A gearmotor hangs on the drive axle of a transfer cart by its hollow shaft. Something has to stop its case from turning, yet let it follow the axle's small wobble.

Datum: the axle.
- Peak torque is 441 N m, in both directions.
- The reducer has a nose of 90 mm diameter in front of a flange of 164 mm. The flange has three clearance holes for M10 on a 140 mm circle, one of them straight below the axle.
- The screws enter from the motor's side.
- The chassis offers an anchor bolt straight above the axle, through a bonded rubber bush of 36 mm nominal diameter. The rubber takes 10 MPa on its 20 x 20 mm inner area.
- The chassis plate is 195 mm above the axle, the floor 145 mm below.
- 120 a year.

The longer the arm, the lower the force on the rubber. A reach of 160 mm and a radius of 28 mm round the eye end 188 mm above the axle, 7 mm under the chassis plate. At 441 N m the eye then pushes with 441 / 0.16 = 2.76 kN, or 6.9 MPa on the rubber.

The part is one flat plate of S235, 15 mm thick. Its round foot matches the flange and slips over the nose with a 91 mm hole, which centres it. The three holes are tapped M10, as the screws come from the motor's side and a nut would be hard to reach.

From the foot the arm tapers to the eye. Where it leaves the foot it is about 81 mm wide and sees some 15 MPa. The 36 mm eye grips the rubber bush, which gives the axle its freedom. Laser cutting and tapping finish it.

CAD program (build123d, mm):

```python
"""Torque arm. Screwed to the reducer's flange; its eye stands over the axle."""

import math
from build123d import *

BOX_R = 82
CAP_PCD = 140
GEAR_NOSE_D = 90
TORQUE_REACH, TORQUE_T, TORQUE_EYE_R, TORQUE_ROOT = 160, 15, 28, 90  # torque arm: from axle to eye, thickness, round the eye, width at its root
TORQUE_BUSH = (20, 36, 20)


def tangent(point, centre, radius, hand):
    """Where a line from the point touches the circle; hand 1 keeps the circle on its left."""
    away = Vector(point) - Vector(centre)
    spot = Vector(centre) + away.normalized().rotate(Axis.Z, hand * math.degrees(math.acos(radius / away.length))) * radius
    return (spot.X, spot.Y)


eye, root = (0, TORQUE_REACH), TORQUE_ROOT / 2
with BuildPart() as lever:
    with BuildSketch():
        Polygon((root, BOX_R / 2), tangent((root, BOX_R / 2), eye, TORQUE_EYE_R, 1), tangent((-root, BOX_R / 2), eye, TORQUE_EYE_R, -1), (-root, BOX_R / 2), align=None)
        Circle(BOX_R)
        Circle((GEAR_NOSE_D + 1) / 2, mode=Mode.SUBTRACT)
        with Locations(eye):
            Circle(TORQUE_EYE_R)
            Circle(TORQUE_BUSH[1] / 2, mode=Mode.SUBTRACT)
    extrude(amount=TORQUE_T)
    with PolarLocations(CAP_PCD / 2, 3, 270):
        Hole(10 / 2)  # M10

result = lever.part
```
